A 6 mm cable passes through the middle of the ankle drive, where a rotor shaft with a 25 mm bore spins at 800 rpm. This part keeps the two apart. It also carries the ring by which the output's angle is read, so it must turn with the output.

Positions in mm, behind the output face:
- output disc, bore 19.98: from 4 ahead of the face to 3 behind it
- bearing, 20 × 27 × 4, between this part and the shaft's hub: 120.2 to 124.2
- encoder ring, bore 20, bonded: 124.2 to 126.1
- circuit board with a 21.5 mm hole: 127.5 to 129.1

It sees only the bearing's drag and the cable's rubbing. We need 60 a year, one a robot.

Light load, long and thin: drawn 6061 tube does it, with only its two ends turned in a collet. The middle is 21 mm outside and 18 inside, so the cable has ample room and the spinning shaft stays 2 mm away.

Both ends are turned down to about 20 mm, which makes two shoulders 0.5 mm high. The output disc is pressed on against the front one and the bearing against the rear one, so both find their place along the axis without measuring. The pressed seats are 20.01 mm, which gives 0.03 of grip in the disc. Behind the bearing the tube drops to 19.96, which leaves a film for the encoder ring's adhesive.

The tube is 133.5 mm long. It ends 0.4 mm beyond the board's outer face, so the cable bends over the tube's end and not over the edge of the board.

The bore's edge has a smooth radius of 0.5 mm at both ends: a sharp one would cut into the cable as the ankle turns. The wall is 1 mm there, so the radius fits beside the outer chamfer of 0.3.

The model, in build123d:

```python
"""Cable tube 40. Pressed into the output disc up to one shoulder; its bearing is pressed against the other."""

import math
from dataclasses import dataclass
from build123d import *

PLAY = 0.04  # comes off a pilot or a bonded shaft
SEAT_FIT, LARGE_SEAT_FIT, JOURNAL_FIT = 0.012, 0.025, 0.01  # come off a bearing's seat (M7; N7 in the large drives), go on its journal (k5)
BREAK = 0.3  # broken edge


@dataclass(frozen=True)
class Core:
    """What all small or all large drives share."""
    name: str
    journal: float  # rotor shaft in its two bearings
    bearing: float
    bearing_wide: float
    seal: float
    seal_wide: float
    tube: float  # cable tube, at its turned ends
    tube_bore: float
    tube_bearing: float
    shaft_bore: float
    boss: float  # pilot of the next link
    plate: float  # thickness of the front plate
    brake: float
    brake_torque: float
    post_circle: float
    post: float
    board: float
    lead: float  # the motor's three phases and five Hall wires in their sleeve
    phase: float  # one phase's wire
    lead_angle: float
    pole: float  # width of a pole of the encoder rings
    socket: float  # from the axis to the mouth of a bus socket; those of a small board stand, those of a large one lie and look outward
    motor_socket: tuple  # its mouth
    hall_socket: tuple

    seat = property(lambda s: s.bearing - (LARGE_SEAT_FIT if s is LARGE else SEAT_FIT))
    hub = property(lambda s: max(s.journal, s.tube_bearing) + 3)
    lead_hole = property(lambda s: s.lead + 1.5)
    tracks = property(lambda s: [pairs * s.pole / math.pi for pairs in POLE_PAIRS])  # radii
    rings = property(lambda s: [round(2 * r + 2 * s.pole) for r in s.tracks])  # outer diameters


@dataclass(frozen=True)
class Motor:
    """A frameless torque motor."""
    d: float
    stack: float
    winding: float  # height of an end winding
    gap: float  # bore of the stator
    bore: float  # bore of the rotor
    rim: float
    torque: float
    grams: tuple  # stator, rotor


@dataclass(frozen=True)
class Drive:
    """A joint drive round a hat-type strain wave unit. Its output face lies on z = 0 and looks up."""
    size: int
    ratio: int
    d: float
    ring_circle: float
    out: float
    out_circle: float
    pilot: float
    bolt: int
    bolts: int  # in the ring
    out_bolts: int
    length: float
    ring: float  # width of the crossed roller bearing's outer ring
    flange: float
    rated: float  # the gear's, for its life at 2000 rpm without a pause
    peak: float  # the gear's, repeated, or the board's current limit if that is less. A deep squat lies between the two, and the controller limits how long it lasts
    grams: int
    motor: Motor
    core: Core
    hung: bool = False  # it hangs on the front of its ring, so the housing is tapped
    mark: str = ""  # tells two builds of one size apart
    free: tuple = ()  # holes of the output that take no screw: a dowel, a boss or the cable lies there

    name = property(lambda s: f"{s.size}{s.mark}")
    lip = property(lambda s: s.out + 6)
    barrel = property(lambda s: s.motor.d + (5 if s.core is SMALL else 6))
    boss = property(lambda s: s.core.boss)
    z_ring = property(lambda s: s.ring - s.length)
    z_face = property(lambda s: -s.length - s.core.plate)
    z_seat = property(lambda s: s.z_face - s.flange)
    z_front = property(lambda s: s.z_face - SPIGOT)
    z_stack = property(lambda s: s.z_front - WINDING_ROOM - s.motor.winding - s.motor.stack)
    z_floor = property(lambda s: s.z_stack - s.motor.winding - WINDING_ROOM)
    z_back = property(lambda s: s.z_floor - s.core.bearing_wide - 1)
    z_board = property(lambda s: s.z_back - BRAKE_FOOT - s.core.post)
    lead_r = property(lambda s: (s.motor.d - 2 * s.motor.rim + s.motor.gap + 2.6) / 4)  # the middle of the end winding, which the lead leaves
    z_cam = property(lambda s: -CAM_SUNK - round(0.42 * s.size))
    start = property(lambda s: 22.5 * (s.size == 14))  # angle of the first screw
    ring_holes = property(lambda s: circle_of(s.ring_circle, s.bolts, s.start))
    out_holes = property(lambda s: circle_of(s.out_circle, s.out_bolts, s.start))
    out_screws = property(lambda s: [at for k, at in enumerate(s.out_holes) if k not in s.free])


SMALL = Core("small", 17, 26, 5, 24, 3, 12, 10, 18, 14, 18, 3, 51, 0.8, 44, 15, 53, 4, 1.7, 335, 1.28, 21.5, (13, 17), (16, 0))  # bearings 6803 and 6701
LARGE = Core("large", 30, 42, 7, 38, 4, 20, 18, 27, 25, 30, 4, 86, 4.5, 76, 20, 88, 6, 2.7, 25, 1.5, 40, (17.5, 35), (33, -9))  # bearings 6806 and 6704
D40 = Drive(40, 160, 170, 158, 135, 122, 110, 6, 12, 16, 51, 32, 14, 382, 800, 5100, Motor(115, 25, 6.5, 87, 72, 2.8, 4.3, (919, 367)), LARGE, True)
SPIGOT = 1.5  # pilots of the front plate
WINDING_ROOM = 1.5
CAM_SUNK = 4  # wave generator below the output face
DISC, DISC_BOSS = 3, 4  # output disc and the pilot on it
BRAKE_FOOT = 2
TUBE_STEP, TUBE_BEARING = 1, 4  # the cable tube is so much thicker between its ends; width of its bearing
TUBE_MOUTH = 0.5  # radius on both edges of its bore, over which the cable bends
POLE_PAIRS = (32, 40)  # of the output's ring, which has a nonius track of 31 inside, and of the motor's
ENCODER_GAP = 1.4
ENCODER_RING = 1.9
BOARD = 1.6


def broken(profile):
    """The corners (radius, z) of a profile of (diameter, z); a third number chamfers that corner."""
    corners, out = [Vector(p[0] / 2, p[1]) for p in profile], []
    for k, (p, here) in enumerate(zip(profile, corners)):
        beside = (corners[k - 1], corners[(k + 1) % len(corners)])
        out += [here + (other - here).normalized() * p[2] for other in beside] if len(p) > 2 else [here]
    return [(v.X, v.Y) for v in out]


def half_section(profile):
    return Face(Wire.make_polygon([(r, 0, z) for r, z in broken(profile)]))


def turned(profile, mode=Mode.ADD):
    add(Solid.revolve(half_section(profile), 360, Axis.Z), mode=mode)


def circle_of(d, count, start=0):
    return [Rot(0, 0, start + k * 360 / count) * Pos(d / 2, 0, 0) for k in range(count)]


def tube_end(d):
    return d.z_board - BOARD - 0.4


def cable_tube_profile(d):
    c, journal = d.core, d.z_board + ENCODER_GAP + ENCODER_RING
    bonded, end, middle, shoulder = c.tube - PLAY, c.tube + JOURNAL_FIT, c.tube + TUBE_STEP, journal + TUBE_BEARING
    return [(c.tube_bore, tube_end(d)), (bonded, tube_end(d), 0.3), (bonded, journal), (end, journal + BREAK), (end, shoulder), (middle, shoulder), (middle, -DISC), (end, -DISC), (end, DISC_BOSS, 0.3),
            (c.tube_bore, DISC_BOSS)]


d = D40

with BuildPart() as tube:
    turned(cable_tube_profile(d))
    fillet(tube.edges().filter_by(GeomType.CIRCLE).group_by(SortBy.RADIUS)[0], TUBE_MOUTH)

result = tube.part
```
